Our bench tool and cutter grinder needs a base, 500 a year, that ties the wheel's column to the cross slide under the work, in abrasive dust and within 500 x 500 mm of bench. From the middle of its front edge at bench level (x right, y back, z up), an 80 mm column at x -145, y 352 swings and is clamped between z 100 and 198; a saddle runs 170 mm along y on a 60 degree dovetail centred on x 99, 122 mm wide on top and 20 mm high above flats at z 97; M6 screws at x 84 and 114, y 125, hold its feed nut. The wheel pushes with 60 N at up to z 480, the machine of up to 170 kg hangs from M10 eyes in the base, the electrics need a closed bay, and we buy no casting dies.

Stiffness and true ways matter more than strength here: 60 N at 282 mm above the socket is only 17 N m. I cast the base in GJL-300 iron in sand, which needs a pattern but no die. It is stress-relieved so that the ways stay true, then milled, and only the ways are scraped.

A solid block of 440 x 426 x 85 mm would weigh about 115 kg, so the base is hollow, with 10 mm walls and ribs from 8 mm thick. Deep ribs wall off the electrical bay. The outer walls lean 3 degrees and the ribs 1.5 degrees, to leave the sand.

The socket is bored 80 H7 over 98 mm. At least 23 mm of iron surrounds it, for the M10 clamp and stop screws. The floor under the dovetail is 13 mm thick, and 22 mm at the nut's M6 threads. The dovetail's inner corners are relieved for scraping. The lifting eyes screw into solid corner pads. They sit at z 25.5, below the machine's centre of mass, so it must be slung from eyes in all four corners: on two it would roll over. The base has a thread for each, and I ask the designer who fits out the machine for four M10 eyes, not two. The lamp plate overhangs the right rear eye and would foul its sling, so before the lift its two M6 screws are taken out and the lamp, which stays on its short cord, is tied to the machine clear of the slings.

The part in build123d (millimetres):

```python
"""Base. Hollow, ribbed casting with the column socket and the cross dovetail. Origin: middle of the front edge, on the bench."""

import math
from collections import namedtuple
from itertools import pairwise
from build123d import *

RIGHT = (1, 0, 0)
BACK = (0, 1, 0)
FRONT = (0, -1, 0)
UP = (0, 0, 1)
DOWN = (0, 0, -1)
LEAD_IN = 0.5
CAST_FILLET = 3
DRAFT = 1.5
PITCH = {2: 0.4, 3: 0.5, 4: 0.7, 5: 0.8, 6: 1, 8: 1.25, 10: 1.5, 12: 1.75, 14: 1.5, 16: 2}  # coarse, but for M14
CLEAR = {3: 3.4, 4: 4.5, 5: 5.5, 6: 6.6, 8: 9, 10: 11, 12: 13, 16: 17}
BASE_W, BASE_D, BASE_H, BASE_WALL, BASE_DRAFT, BASE_CORNER = 440, 426, 85, 10, 3, 6
RIB, RIB_Z, RIB_DRAFT, RIBS_X, RIB_Y, WAY_RIBS_Y = 8, 42, 1.5, (30, 168), 272, (118, 236)
BAY_Y, BAY_STEP_X = (118, 150), -102
CORNER_PAD, BOSS_D, WAY_FLOOR = (30, 48), 16, 13
NOTCH_Y, NOTCH_H, NOTCH_SLOPE = (126, 302), 27, 9
EYE_Y = (34, 388)
EYE_Z = 25.5
SOCKET_TOP = 198
SOCKET_FLOOR, SOCKET_CORE = 100, 50
COVER_FIELDS = [((x, RIBS_X[0] - 2), (7, y - 2)) for x, y in zip((-213, BAY_STEP_X + 2), BAY_Y)]
COVER_R = 10
COVER_Z = 6
COVER_HOLES = [(-201, 19), (-201, BAY_Y[0] - 13), (BAY_STEP_X + 13, BAY_Y[1] - 13), (RIBS_X[0] - 13, BAY_Y[1] - 13), (RIBS_X[0] - 13, 19)]
CROSS_X = 99
CROSS_RANGE = (-150, 20)
WAY_Z, WAY_W, WAY_Y, WAY_STEP = 97, 178, (CROSS_RANGE[1], 400), 5
DOVE_W = 124
DOVE_H = 20
DOVE_ANGLE = 60
DOVE_LAND = 1
DOVE_RELIEF = 3
CHANNEL_W = 60
SADDLE_W = 184
CROSS_NUT_Y = 107
CROSS_NUT_L = 36
CROSS_NUT_HOLES = 30
COLUMN_X = -145
COLUMN_Y = 352
COLUMN_D = 80
GROOVE_Z = 135
SOCKET_OILER_Z = 180
SWING_CLAMP_Z = 165
CLAMP_OFFSET = 34
PAD_HOLE = 8.5
DEGREE_RIVETS = 108
LAMP_Y = 362
LAMP_PLATE_X = 203
LAMP_PLATE_HOLES = 40
SWITCH_X = -135.5
SWITCH_Z = 36
SWITCH_HOLES = 36
FUSE_Y = 80
FUSE_THREAD = (12, 1)
FUSE_WAY_Y = 43
FUSE_TIE_AT = (100, 62)
GLANDS_X = (-168, -24, 172)
GLAND_THREADS = (16, 16, 12)
TIES_Y = ((225, 305), (225, 315), (262, 335))
CABLE_Z = 30
GROMMET_W = 14
TERMINALS_X = -32
TERMINALS_Y = 64
TERMINALS_TOP = 39
POLE_PITCH = 8
TERMINAL_HOLES = 97
WAYS_X = [TERMINALS_X + k * POLE_PITCH for k in (-3, 1, 4)]  # middle pole of the motor, mains and lamp cables
CAPACITOR_AT = (-176, 96, 68)
EARTH_AT = (-10, 26, 62)
RELAY_AT = (-31, 92, 68)
RELAY_HOLES = 60
DOVE_FOOT = DOVE_W / 2 - DOVE_H / math.tan(math.radians(DOVE_ANGLE))
CEILING = BASE_H - BASE_WALL
SOCKET_X, SOCKET_Y = (-BASE_W / 2, BASE_W / 2 + 2 * COLUMN_X), (2 * COLUMN_Y - BASE_D, BASE_D)
CROSS_NUT_MIDDLE = CROSS_NUT_Y + CROSS_NUT_L / 2


def tan(angle):
    return math.tan(math.radians(angle))


def polar(radius, angle):
    return radius * math.cos(math.radians(angle)), radius * math.sin(math.radians(angle))


def row(count, pitch):
    """Evenly spaced places about zero."""
    return [(k - (count - 1) / 2) * pitch for k in range(count)]


def corners(width, depth):
    return [(x, y) for x in row(2, width) for y in row(2, depth)]


def frame(at, way=UP, turn=0):
    """A place whose z points along way, turned about it; before the turn, its x lies along x, or along y if way does."""
    return Plane(at, x_dir=BACK if abs(Vector(way).X) > 0.999 else None if Vector(way).X else RIGHT, z_dir=way).location * Rot(0, 0, turn)


def point(place, at=(0, 0, 0)):
    return [round(v, 4) for v in (place * Pos(at)).position]


def heading(place, way=UP):
    return [round(v, 6) for v in (place * Pos(way)).position - place.position]


def outline(points, plane=Plane.XY, radius=0):
    with BuildSketch(plane) as sketch:
        with BuildLine():
            Polyline(*points, close=True)
        make_face()
        if radius:
            fillet(sketch.vertices(), radius)
    return sketch.sketch


def oblong(xs, ys, z=0, radius=0):
    return outline([(xs[0], ys[0]), (xs[1], ys[0]), (xs[1], ys[1]), (xs[0], ys[1])], Plane.XY.offset(z), radius)


def block(xs, ys, zs, mode=Mode.ADD, radius=0):
    extrude(oblong(xs, ys, zs[0], radius), zs[1] - zs[0], dir=UP, mode=mode)


def run_x(section, xs, mode=Mode.ADD, radius=0):
    """A section of (y, z) points, run along x."""
    extrude(outline(section, Plane.YZ.offset(xs[0]), radius), xs[1] - xs[0], dir=RIGHT, mode=mode)


def run_y(section, ys, mode=Mode.ADD, radius=0):
    """A section of (x, z) points, run along y."""
    extrude(outline(section, Plane.XZ.offset(-ys[0]), radius), ys[1] - ys[0], dir=BACK, mode=mode)


def turned(profile, mode=Mode.ADD, place=Location(), radius=0):
    """A profile of (radius, z) points, revolved about the z of place."""
    revolve(place * outline(profile, Plane.XZ, radius), Axis.Z.located(place), mode=mode)


def boss(places, way, d, length, mode=Mode.ADD):
    with Locations(*[frame(at, way) for at in places]):
        Cylinder(d / 2, length, align=(Align.CENTER, Align.CENTER, Align.MIN), mode=mode)


def drill(places, way, d, depth):
    boss(places, way, d, depth, Mode.SUBTRACT)


Holes = namedtuple("Holes", "name kind places way d depth pitch", defaults=[0])


def core_size(hole):
    """The drill that goes before a tap or reamer."""
    less = {"tap": hole.pitch or PITCH.get(hole.d), "ream": 0.25 if hole.d > 13 else 0.2}
    return math.floor(20 * (hole.d - less.get(hole.kind.split()[0], 0)) + 0.01) / 20


def drill_point(d):
    return d / 2 / tan(59)


def sink(chart):
    """Cuts the holes of a chart; under a blind thread or fit the drill goes deeper."""
    for hole in chart:
        drill(hole.places, hole.way, hole.d, hole.depth)
        if hole.kind in ("drill", "tap", "ream"):
            core, depth = core_size(hole), hole.depth + {"drill": 0, "tap": 3 * PITCH.get(hole.d, 0), "ream": 2}[hole.kind]
            with BuildPart(mode=Mode.PRIVATE) as bit:
                turned([(0, 0), (core / 2, 0), (core / 2, depth), (0, depth + drill_point(core))])
            add([frame(at, hole.way) * bit.part for at in hole.places], mode=Mode.SUBTRACT)


def drafted(xs, ys, zs, angle, mode=Mode.ADD, at=None):
    """A block whose sides lean in as they rise; xs and ys hold at its foot, or at the height given."""
    shifts = [(z - (zs[0] if at is None else at)) * tan(angle) for z in zs]
    (x, y), (dx, dy), lean = (span[0] + shifts[0] for span in (xs, ys)), (span[1] - span[0] - 2 * shifts[0] for span in (xs, ys)), shifts[1] - shifts[0]
    add(Solid.make_wedge(dx, zs[1] - zs[0], dy, lean, lean, dx - lean, dy - lean, Plane((x, y + dy, zs[0]), x_dir=RIGHT, z_dir=FRONT)), mode=mode)


def cast_boss(place, d, height, mode=Mode.ADD):
    """A tapering boss with a fillet at its root."""
    root = d / 2 + height * tan(2)
    with BuildSketch(Plane.XZ) as section:
        add(outline([(0, -1), (root + CAST_FILLET + 0.5, -1), (root + CAST_FILLET + 0.5, 0), (root, 0), (d / 2, height), (0, height)]))
        fillet(section.vertices().sort_by_distance((root, 0))[0], CAST_FILLET)
    revolve(place * section.sketch, Axis.Z.located(place), mode=mode)


def tie_place(start, end, y):
    """A tie mount under the deck, turned along a cable's way from the electrical bay to its gland"""
    first, last = BAY_Y[1] + 20, BASE_D - 42
    slope = (end - start) / (last - first)
    return frame((round(start + slope * (y - first)), y, RIB_Z), DOWN, round(math.degrees(math.atan(slope))))


SWITCH = Pos(SWITCH_X, SWITCH_Z * tan(BASE_DRAFT), SWITCH_Z) * Rot(90 - BASE_DRAFT, 0, 0)
EYES = [[Pos(side * (BASE_W / 2 - EYE_Z * tan(BASE_DRAFT)), y, EYE_Z) * Rot(0, -side * BASE_DRAFT, 0) * frame((0, 0, 0), (side, 0, 0)) for y in EYE_Y[::side]] for side in (1, -1)]
GLANDS = [frame((x, BASE_D - CABLE_Z * tan(BASE_DRAFT), CABLE_Z), (0, *polar(1, BASE_DRAFT))) for x in GLANDS_X]
FUSE = Pos(BASE_W / 2 - CABLE_Z * tan(BASE_DRAFT), FUSE_Y, CABLE_Z) * Rot(0, -BASE_DRAFT, 0) * frame((0, 0, 0), RIGHT)
SOCKET_OILER = frame((COLUMN_X, BASE_D - SOCKET_OILER_Z * tan(BASE_DRAFT), SOCKET_OILER_Z), (0, *polar(1, BASE_DRAFT)))
TIE_MOUNTS = [*(tie_place(start, end, y) for start, end, ys in zip(WAYS_X, GLANDS_X, TIES_Y) for y in ys), frame((*FUSE_TIE_AT, RIB_Z), DOWN, 65)]
GROMMETS = [*(Pos(x, BAY_Y[1]) for x in WAYS_X), Pos(RIBS_X[0], FUSE_WAY_Y) * Rot(0, 0, -90)]
BASE_BOSSES = [*((TERMINALS_X + x, TERMINALS_Y, TERMINALS_TOP) for x in row(2, -TERMINAL_HOLES)), CAPACITOR_AT, EARTH_AT,
               *((RELAY_AT[0] + x, *RELAY_AT[1:]) for x in row(2, RELAY_HOLES)), *(tuple(point(place)) for place in TIE_MOUNTS)]
SWING_CLAMP = [(SWING_CLAMP_Z * tan(BASE_DRAFT) - BASE_W / 2 - LEAD_IN, COLUMN_Y - CLAMP_OFFSET, SWING_CLAMP_Z)]
BOSS_THREADS = Holes("bosses for the electrics", "tap", BASE_BOSSES, UP, 4, 9)
BASE_TOOLING = Holes("tooling holes", "drill through", [(x, y, BASE_H) for x, y in ((-5, 240), (197, 250), (-40, 395))], DOWN, CLEAR[6], BASE_WALL)
BASE_HOLES = [
    Holes("degree plate rivets", "drill", [(COLUMN_X + x, COLUMN_Y + y, SOCKET_TOP) for x, y in corners(DEGREE_RIVETS, DEGREE_RIVETS)], DOWN, 2, 6),
    Holes("clamp pad", "drill through", SWING_CLAMP, RIGHT, PAD_HOLE, 57),
    Holes("clamp lever", "tap", SWING_CLAMP, RIGHT, 10, 30),
    *(Holes("lifting eyes", "tap", [point(place, UP) for place in pair], heading(pair[0], DOWN), 10, 18) for pair in EYES),
    # Fastenings, the socket's oiler and cable entries
    Holes("bottom cover", "tap", [(x, y, COVER_Z) for x, y in COVER_HOLES], UP, 4, 10),
    Holes("cross nut", "tap", [(CROSS_X + x, CROSS_NUT_MIDDLE, WAY_Z) for x in row(2, CROSS_NUT_HOLES)], DOWN, 6, WAY_FLOOR),
    Holes("oiler", "ream", [point(SOCKET_OILER, UP)], heading(SOCKET_OILER, DOWN), 8, 11),
    Holes("oil way", "drill through", [point(SOCKET_OILER, UP)], heading(SOCKET_OILER, DOWN), 5, 27),
    Holes("lamp plate", "tap", [(LAMP_PLATE_X, LAMP_Y + y, BASE_H) for y in row(2, LAMP_PLATE_HOLES)], DOWN, 6, BASE_WALL + 2),
    Holes("column stop screw", "tap through", [(COLUMN_X, BASE_D - 6, GROOVE_Z)], FRONT, 10, 30),
    *(Holes("gland", "tap through", [point(place, UP)], heading(place, DOWN), d, BASE_WALL + 2, 1.5) for place, d in zip(GLANDS, GLAND_THREADS)),
    Holes("fuse holder", "tap through", [point(FUSE, UP)], heading(FUSE, DOWN), FUSE_THREAD[0], BASE_WALL + 2, FUSE_THREAD[1]),
]
SWITCH_CUTOUT = [Holes(name, "drill through", [point(SWITCH, (x, y, 1)) for x, y in places], heading(SWITCH, DOWN), d, BASE_WALL + 2)
                 for name, places, d in (("switch spindle", [(0, 0)], 12), ("switch screws", corners(SWITCH_HOLES, SWITCH_HOLES), CLEAR[4]))]


def cable_notch(ys, foot, more=0, mode=Mode.ADD):
    """An arch round a cable at x = 0 that opens downward"""
    r = GROMMET_W / 2 + more
    with BuildSketch(Plane.XZ.offset(-ys[0])) as arch:
        with BuildLine():
            crown = CenterArc((0, CABLE_Z), r, DRAFT, 180 - 2 * DRAFT)
            Polyline(crown @ 0, *((side * (r + (CABLE_Z - foot) * tan(DRAFT)), foot) for side in (1, -1)), crown @ 1)
        make_face()
    return extrude(arch.sketch, ys[1] - ys[0], dir=BACK, mode=mode)


def base_room(stock=0):
    """The hollow of the base, between ribs, corner pads and bosses; deep ribs wall off the electrical bay"""
    half, (pad_x, pad_y), below, vault = BASE_W / 2, CORNER_PAD, -stock - 2 * CAST_FILLET, WAY_Z - WAY_FLOOR

    def across(*centres):
        return centres[0] - RIB / 2, centres[-1] + RIB / 2

    deep = [(across(-half, BAY_STEP_X), across(BAY_Y[0])), (across(BAY_STEP_X), across(*BAY_Y)), (across(BAY_STEP_X, RIBS_X[0]), across(BAY_Y[1])),
            (across(RIBS_X[0]), across(0, BAY_Y[1])), *(((x - 10, x + 10), (y - 10, y + 10)) for x, y in COVER_HOLES[1:]),
            *((xs, ys) for xs in ((-half, pad_x - half), (half - pad_x, half)) for ys in ((0, pad_y), (BASE_D - pad_y, BASE_D)))]
    shallow = [*((across(x), (0, BASE_D)) for x in RIBS_X), ((-half, RIBS_X[0]), across(RIB_Y)), *((RIBS_X, across(y)) for y in WAY_RIBS_Y)]
    terminal_lug = [((BASE_BOSSES[0][0] - BOSS_D / 2, RIBS_X[0]), [TERMINALS_Y + y for y in row(2, BOSS_D)])]
    with BuildPart() as room:
        drafted(row(2, BASE_W - 2 * BASE_WALL), (BASE_WALL, BASE_D - BASE_WALL), (below, CEILING), BASE_DRAFT, at=0)
        for foot, ribs in ((below, deep), (RIB_Z, shallow), (TERMINALS_TOP, terminal_lug)):
            for xs, ys in ribs:
                drafted(xs, ys, (foot, CEILING), -RIB_DRAFT, Mode.SUBTRACT, at=0)
        fillet(room.edges().filter_by_position(Axis.Z, 0, BASE_H), CAST_FILLET)
        for front, back in pairwise((WAY_Y[0], *WAY_RIBS_Y, WAY_Y[1])):
            drafted((RIBS_X[0] + 14, RIBS_X[1] - 14), (front + 14, back - 14), (CEILING, vault), 4 * BASE_DRAFT)
        fillet(room.edges().filter_by_position(Axis.Z, CEILING + 1, WAY_Z), 2 * CAST_FILLET)
        for x, y, z in BASE_BOSSES[1:]:
            roof = vault if RIBS_X[0] < x < RIBS_X[1] else CEILING
            cast_boss(frame((x, y, roof), DOWN), BOSS_D, roof - z, Mode.SUBTRACT)
        notch = cable_notch(row(2, 2 * RIB), below, mode=Mode.PRIVATE)
        add([place * notch for place in GROMMETS])
    return room.part


def hand_notches(width):
    slope = NOTCH_SLOPE / NOTCH_H
    section = [(NOTCH_Y[0] - 10 * slope, -10), (NOTCH_Y[1] + 10 * slope, -10), (NOTCH_Y[1] - NOTCH_SLOPE, NOTCH_H), (NOTCH_Y[0] + NOTCH_SLOPE, NOTCH_H)]
    with BuildPart() as notches:
        run_x(section, (BASE_W / 2 - 2 * BASE_WALL, width / 2), radius=CAST_FILLET)
        mirror(about=Plane.YZ)
    return notches.part


def base_outside(stock=0):
    """The base's outer form before it is hollowed and cut; stock, none here, would be added on the rim, the socket and the way."""
    way_y = (WAY_Y[0] - 3, WAY_Y[1] + 3)
    with BuildPart() as outside:
        drafted(row(2, BASE_W), (0, BASE_D), (-stock, BASE_H), BASE_DRAFT, at=0)
        drafted(SOCKET_X, SOCKET_Y, (BASE_H, SOCKET_TOP + stock), BASE_DRAFT, at=0)
        fillet(outside.edges().filter_by(lambda edge: abs((edge % 0).Z) > 0.9), BASE_CORNER)
        drafted([CROSS_X + x for x in row(2, WAY_W)], way_y, (BASE_H, WAY_Z + stock), BASE_DRAFT, at=WAY_Z)
        fillet(outside.edges().filter_by_position(Axis.Z, BASE_H - 0.1, BASE_H + 0.1), CAST_FILLET)
    return outside.part


outside, room, notches = base_outside(), base_room(), hand_notches(BASE_W + 2)
r, top, edge = COLUMN_D / 2, WAY_Z + DOVE_H, DOVE_W / 2 - DOVE_LAND
with BuildPart() as base:
    add(outside)
    add(room, mode=Mode.SUBTRACT)
    add(notches, mode=Mode.SUBTRACT)
    for field in COVER_FIELDS:
        block(*field, (0, COVER_Z), Mode.SUBTRACT, COVER_R)
    # Cross way with relieved corners and the channel for screw and nut
    for ys in ((0, WAY_Y[0]), (WAY_Y[1], BASE_D)):
        block([CROSS_X + x for x in row(2, SADDLE_W)], ys, (WAY_Z - WAY_STEP, top), Mode.SUBTRACT)
    for side in (-1, 1):
        section = ((CHANNEL_W / 2, WAY_Z), (DOVE_FOOT, WAY_Z), (edge, top - DOVE_LAND * tan(DOVE_ANGLE)), (edge, top), (CHANNEL_W / 2, top))
        run_y([(CROSS_X + side * x, z) for x, z in section], WAY_Y)
        block(sorted(CROSS_X + side * x for x in (DOVE_FOOT - DOVE_LAND, edge)), WAY_Y, (WAY_Z, WAY_Z + DOVE_RELIEF), Mode.SUBTRACT)
    turned([(0, CEILING), (SOCKET_CORE / 2, CEILING), (SOCKET_CORE / 2, SOCKET_FLOOR), (r, SOCKET_FLOOR), (r, SOCKET_TOP - 1), (r + 1, SOCKET_TOP), (0, SOCKET_TOP)],
           Mode.SUBTRACT, Pos(COLUMN_X, COLUMN_Y))
    sink([*BASE_HOLES, BOSS_THREADS, BASE_TOOLING, *SWITCH_CUTOUT])

result = base.part
```
